One M4 screw holds each rear wheel of a sewer crawler on its shaft, and this part passes the screw's 3 kN of clamping force to the wheel and covers its end. Measured from the wheel's outer face, the shaft's 12 mm hexagon ends 0.3 mm inside, with the M4 thread in its centre; the wheel has a centring step 61.9 mm across and 2 mm deep, behind which it is 70 mm across. At 35 mm from the axle the wall of the smallest pipe stands only 8.5 mm beyond that face, and the part may be scraped at pipe joints, in sewage.

The screw must pull on the wheel and not on the shaft's end. The cap therefore bears flat on the wheel's face and bridges the 0.3 mm over the hexagon.

It is a plain disc, turned from 6061-T6 and anodised. A 62 mm recess centres it on the wheel's step, and its 1.8 mm skirt stops 0.2 mm short of the shoulder, so only the face clamps.

Towards the pipe it is kept low: 4.5 mm high in the middle and 3.5 at the edge, with a 2.5 mm radius that slides past joints. That leaves about 5 mm to the wall.

The screw's button head sits in an 8.5 mm counterbore, 2.5 deep, where nothing can shear it off. Under it remain 2 mm of metal, which bear 3000/(π x 7.6 x 2) = 63 MPa in shear.

CAD program (FreeCAD, mm):

```python
"""Rear cap."""

import math

import FreeCAD as App
import Part
from FreeCAD import Vector

CLEAR = {2: 2.4, 2.5: 2.9, 3: 3.4, 4: 4.5, 5: 5.5}
EDGE = 0.4
RIM_D = 70
RIM_PILOT = 62
RIM_PILOT_L = 2
CAP_FLOOR, CAP_WELL = 2, 8.5  # metal under the wheel screw's head, and its counterbore
REAR_CAP_H, REAR_CAP_EDGE_H = 4.5, 3.5  # above the hub's face


def section(corners):
    """The half section of a round piece, through (radius, z) or (radius, z, corner radius), ready to revolve about z."""
    points = [Vector(c[0], 0, c[1]) for c in corners]
    ends = []  # where the outline enters and leaves each corner
    arcs = []
    for i, (x, z, *radius) in enumerate(corners):
        point = points[i]
        if radius and radius[0]:
            r = radius[0]
            back = (points[i - 1] - point).normalize()
            ahead = (points[(i + 1) % len(points)] - point).normalize()
            half = back.getAngle(ahead) / 2
            start = point + back * (r / math.tan(half))
            end = point + ahead * (r / math.tan(half))
            middle = point + (back + ahead).normalize() * (r / math.sin(half) - r)
            ends.append((start, end))
            arcs.append(Part.Arc(start, middle, end).toShape())
        else:
            ends.append((point, point))
            arcs.append(None)

    edges = []
    for i, arc in enumerate(arcs):
        edges.append(Part.LineSegment(ends[i - 1][1], ends[i][0]).toShape())
        if arc:
            edges.append(arc)
    return Part.Face(Part.Wire(edges))


REAR_CAP_SKIRT = RIM_PILOT_L - 0.2
REAR_CAP_OUTSIDE = [(CAP_WELL / 2, REAR_CAP_H), (RIM_D / 2, REAR_CAP_EDGE_H, 2.5), (RIM_D / 2, -REAR_CAP_SKIRT)]
REAR_CAP_INSIDE = [(RIM_PILOT / 2 + EDGE, -REAR_CAP_SKIRT), (RIM_PILOT / 2, EDGE - REAR_CAP_SKIRT), (RIM_PILOT / 2, 0)]

# the screw's hole and its counterbore
bore = [(CLEAR[4] / 2, 0), (CLEAR[4] / 2, CAP_FLOOR), (CAP_WELL / 2, CAP_FLOOR)]

cap = section([*bore, *REAR_CAP_OUTSIDE, *REAR_CAP_INSIDE]).revolve(Vector(0, 0, 0), Vector(0, 0, 1), 360)

result = cap
Part.show(result)
```
